A flat acrylic cover over some circuit boards rests on four of these, so 400 are needed each year. An M3 screw enters each end through a 3.4 mm hole: 5.1 mm deep from the aluminium base plate and 5 mm deep from the cover. The tallest plug under the cover ends 17.6 mm above the base plate, and a ribbon 1.2 mm thick must pass over the boards. The nearest board edge is 3.5 mm from the pillar's axis, and the base plate's edge 4.5 mm. The only load is the cover and an occasional hand on it.

The length of 20 mm leaves 2.4 mm above the tallest plug, enough for the 1.2 mm ribbon. The diameter of 5 mm keeps 1 mm from the board and still leaves a 1 mm wall round the M3 threads.

A round piece with a thread in each end is a simple turned part. It is made of 6061 bar, which cuts cleanly and takes small threads well.

Each end is drilled 8 mm deep and tapped for 6.5 mm, more than either screw reaches, so neither can bottom before it clamps. Between the drill points 2.5 mm of solid metal remains. The end edges have chamfers of only 0.2 mm, because the 3.4 mm screw holes in plate and cover already take some of the face. A ring 0.6 mm wide is left to bear on each, about 7.5 mm². A hand that puts 100 N on one pillar presses it there with 13 MPa, but the screws press harder. At a usual 1 N·m an M3 screw pulls with about 1.7 kN, or 220 MPa on the ring, which would crush the acrylic. The cover's screws must therefore be tightened to only 0.1 N·m: that gives 170 N, and with the hand 35 MPa, about a third of what acrylic bears. The base plate's screws can take 0.5 N·m: 830 N, and with the hand about 125 MPa, below the 190 MPa at which the plate yields.

CAD program (CadQuery, mm):

```python
"""Pillar."""

import cadquery as cq

G18 = 9.73  # major diameter of a G 1/8 pipe thread (ISO 228); only a key in the table below, as the pillar has no such thread
TAP_DRILL = {3: 2.5, 5: 4.2, 8: 6.8, G18: 8.8}
PILLAR_D = 5
PILLAR_H = 20
PILLAR_TAPS = {"d": TAP_DRILL[3], "depth": 8, "tap": 3, "tap_depth": 6.5}


def drill(d, depth, tap, tap_depth):
    """A tapped hole with a drill point, going up from the origin."""
    return (
        cq.Workplane("XZ")
        .polyline([
            (0, 0),
            (tap / 2, 0),
            (tap / 2, tap_depth),
            (d / 2, tap_depth),
            (d / 2, depth),
            (0, depth + 0.3 * d),
        ])
        .close()
        .revolve(360, (0, 0, 0), (0, 1, 0))
    )


hole = drill(**PILLAR_TAPS)

pillar = (
    cq.Workplane("XY")
    .circle(PILLAR_D / 2)
    .extrude(PILLAR_H)
    .faces("<Z or >Z")
    .edges()
    .chamfer(0.2)
    .cut(hole)
    .cut(hole.mirror("XY", (0, 0, PILLAR_H / 2)))
)

result = pillar
```
